An upright plate guides a heavy sliding arm, and it wants to lean sideways whenever the axis below it brakes. Design the brace behind it. Two go into each machine, 240 a year.

Measure from the corner where the upright's back face meets the base plate's top face.
- The base plate is screwed to the brace from below, M6, 35 mm out from the upright. 8 mm of plate lies under the screw's head.
- The upright is 15 thick. Its M5 screws come through at heights of 73 and 148 mm, with 9 mm under their heads.
- The base plate ends 66 mm out. A cover plate lies across the top at 160 mm.

Assume that one brace alone takes the worst push: 2,100 N, 73 mm up, either way. Loose leads nearby need something to be tied to.

The push makes 2,100 x 0.073 = 153 N m. At worst the upright pivots on the brace's outer edge, 58 - 35 = 23 mm from the foot screw, which then pulls 6.7 kN. On an M6 that is about 330 MPa, with 12 mm of thread engaged.

So the brace is a triangle with its width at the foot: 58 mm there, narrowing to 16 mm at a height of 104 and straight from there to 158, just under the cover plate. The top stays 16 wide because the upper M5 hole runs 11.4 deep and still needs metal behind it. A 20 mm radius softens the inner corner.

It is milled from 6061 plate, 12 thick, so that 3 mm stands on each side of the M6 thread. The tapped holes in its edges are drilled in a jig.

Two 5.5 mm holes for cable ties sit above and below the lower M5 thread, clear of it.

The part in CadQuery (millimetres):

```python
"""Gusset."""

import cadquery as cq

GUSSET_T = 12
GUSSET = [(0, 0), (-58, 0), (-16, 104), (-16, 158), (0, 158)]
PITCH = {3: 0.5, 4: 0.7, 5: 0.8, 6: 1, 8: 1.25, 20: 2.5}
CORE = {3: 2.5, 4: 3.3, 5: 4.2, 6: 5, 8: 6.8, 20: 17.5}


class Screws:
    """A set of screws: each seat is the place under a head, and grip is what lies between it and the thread."""

    def __init__(self, m, length, grip, plane, seats):
        self.m = m
        self.length = length
        self.grip = grip
        self.plane = plane  # its normal is the way the screws go in
        self.seats = seats


GUSSET_FOOT_SCREW = Screws(6, 20, 8, "XY", [(-35, 0, -8)])
GUSSET_SIDE_SCREWS = Screws(5, 16, 9, "ZY", [(9, 0, z) for z in (73, 148)])


def drill(body, s, d, depth):
    for seat in s.seats:
        body = body.cut(
            cq.Workplane(s.plane, origin=seat)
            .workplane(offset=s.grip)
            .circle(d / 2)
            .extrude(depth)
        )
    return body


def tap(body, s):
    """The thread for a set of screws: blind with its core drilled on."""
    depth = s.length - s.grip + 2
    body = drill(body, s, s.m, depth)
    return drill(body, s, CORE[s.m], depth + 3 * PITCH[s.m])


def make_gusset():
    corner_x, corner_z = GUSSET[2]
    gusset = (
        cq.Workplane("XZ")
        .polyline(GUSSET)
        .close()
        .extrude(GUSSET_T / 2, both=True)
        .edges("|Y")
        .edges(cq.selectors.NearestToPointSelector((corner_x, 0, corner_z)))
        .fillet(20)
    )
    ties = (  # for cable ties
        cq.Workplane("XZ")
        .pushPoints([(-13, 62), (-13, 86)])
        .circle(2.75)
        .extrude(GUSSET_T, both=True)
    )
    gusset = gusset.cut(ties)
    gusset = tap(gusset, GUSSET_FOOT_SCREW)
    return tap(gusset, GUSSET_SIDE_SCREWS)


result = make_gusset()
```
